- Tyre for the driven rear wheel of a 16.5 kg robotic mower that climbs wet grass banks. 4,000 a year.
- Datum: the middle of the tread on the axle, z outboard. The axle runs 145 mm above ground.
- Wheel disc: seat 252 mm across at z 32, growing to 254 at z -23.5. There a flange 262 across and 3 thick begins, and ends at z -26.5; behind it is free space.
- The disc has 12 keys, 30° apart, from z -23.5 to 24. They taper outboard from 4.8 to 4 wide, and their tops from radius 129.4 to 129.
- Loads: 60 N on the ground; 15 N m peak torque; side forces both ways on slopes.
- Room: radius 152 under the fender, z from -36 to 36.
- Must go on and come off without glue. Sun, mud, fertiliser.

Grip on wet grass and a glueless fit call for a soft, stretchy tyre, so it is moulded in natural rubber. Sun and ozone crack plain natural rubber that stays stretched, so the compound must hold carbon black, antiozonant and wax. Its bore is 246.5 mm, 2.2% under the seat, and holds by stretch.

The keys carry the torque: 15 N m at radius 128 is 117 N, or 10 N a key. They enter 12 of the 72 cells, each 5 mm wide at its mouth, that open to the bore and the inboard side. The other cells save rubber and let the tread give; about 7 mm of rubber remains over them at mid-tread.

A rebate takes the disc's flange, which stops the tyre inward. Twelve tabs between cells hook behind the flange and stop it outward. They are moulded to reach in to radius 124.8, 6.2 mm behind the flange, because the stretch over the seat lifts them by about 2.7 mm; that leaves 3.5 mm on the disc. Tabs moulded only 3.5 mm deep, to radius 127.5, would keep just 0.8 mm.

The tread has 36 rows of studs, about 5 mm high at the middle, with the rows between them offset by half a pitch. Their flanks lean 20°, so that the nine tread segments of the mould draw off and mud falls out.

CAD program (CadQuery, mm):

```python
"""Rear tyre."""

import math
import cadquery as cq

WALL = 3
SIDES = (1, -1)
TYRE_R, TYRE_HALF, TREAD_R, SHOULDER_R, STUD_ROWS = 145, 32.5, 140.5, 137, 36
RIM_R = 126
RIM_FLANGE = 131
TYRE_LIP = 6
STRETCH = 0.022  # the tyre is drawn as moulded, its bore this much under the seat
STUD_DRAFT, FRONT_DRAFT = 20, 26
KEY_W = 5


def lean(length, degrees):
    return length * math.tan(math.radians(degrees))


def spun(profile):
    """The profile (r, z) or (r, z, corner radius), turned about z."""
    points = [(r, z) for r, z, *_ in profile]
    section = cq.Sketch().polygon([*points, points[0]])
    for r, z, *radius in profile:
        if radius:
            section.reset().vertices(cq.selectors.NearestToPointSelector((r, z, 0))).fillet(radius[0])
    return cq.Workplane("XZ").placeSketch(section.reset()).revolve(360, (0, 0, 0), (0, 1, 0))


def around(shapes, count, start=0):
    turns = [cq.Location((0, 0, 0), (0, 0, 1), start + 360 * k / count) for k in range(count)]
    return cq.Workplane().newObject([shape.val().moved(turn) for turn in turns for shape in shapes])


def stud(radius, z, tilt, along, across, high, draft):
    """A tread block whose tip lies at radius and z, leaning outward by tilt."""
    t = math.radians(tilt)
    spread = 2 * lean(high, draft)
    tip = cq.Plane(origin=(radius, 0, z), xDir=(0, 1, 0), normal=(math.cos(t), 0, math.sin(t)))
    return (
        cq.Workplane(tip)
        .workplane(offset=-high)
        .rect(along + spread, across + spread)
        .extrude(high, taper=draft)
    )


def notch(radius, z, along, across, deep, draft):
    """A pocket cutter, along by across at radius, narrowing inward by the draft."""
    return cq.Workplane("YZ", origin=(radius, 0, z)).rect(along, across).extrude(-deep, taper=draft)


lip, pitch, bore = TYRE_LIP - TYRE_HALF, 360 / STUD_ROWS, RIM_R * (1 - STRETCH)
rebate = [(RIM_FLANGE + 0.3, -TYRE_HALF), (RIM_FLANGE + 0.3, lip + WALL), (bore + 1, lip + WALL)]  # takes the rim's flange

tyre = spun([
    (bore, TYRE_HALF - 1.5),
    (RIM_R + 2, TYRE_HALF),
    (SHOULDER_R, TYRE_HALF, 4),
    (TREAD_R + 0.6, 0, 140),
    (SHOULDER_R, -TYRE_HALF, 2.5),
    *rebate,
])

# cells
cell = (
    cq.Workplane("XY", origin=(RIM_R + 0.5, 0, -TYRE_HALF))
    .rect(13.4, KEY_W)
    .extrude(27 + TYRE_HALF, taper=0.5)
)
tyre = tyre.cut(around([cell], 2 * STUD_ROWS))

# tabs that hook behind the flange, still 3.5 deep when the stretch has lifted them
tab = cq.Workplane("XY", origin=(RIM_R - 1.2, 0, -TYRE_HALF)).box(
    RIM_FLANGE - RIM_R + 2.2, 5.6, TYRE_LIP - 0.2, centered=(False, True, False)
)
tyre = tyre.union(around([tab], STUD_ROWS // 3, 5 * pitch / 4))

studs = [
    stud(TYRE_R - 0.1, 0, 0, 7.5, 8, 6, STUD_DRAFT),
    *[stud(TYRE_R - 3.4, side * 27, side * 10, 5, 5.5, 6, STUD_DRAFT) for side in SIDES],
    cq.Workplane("XY", origin=(130, 0, 30)).box(6, 7, TYRE_HALF + 0.8 - 30, centered=(False, True, False)),
]
tyre = tyre.union(around(studs, STUD_ROWS))
tyre = tyre.union(
    around([stud(TYRE_R - 0.9, side * 14.5, side * 6, 5.5, 6.5, 6, STUD_DRAFT) for side in SIDES], STUD_ROWS, pitch / 2)
)

tyre = tyre.cut(around([notch(TYRE_R + 1, 0, 5, 5, 2.1, STUD_DRAFT)], STUD_ROWS))
tyre = tyre.cut(
    around([notch(TYRE_R + 1, side * 17, 4, 10, 3.2, FRONT_DRAFT) for side in SIDES], STUD_ROWS, pitch / 2)
)

result = tyre
```
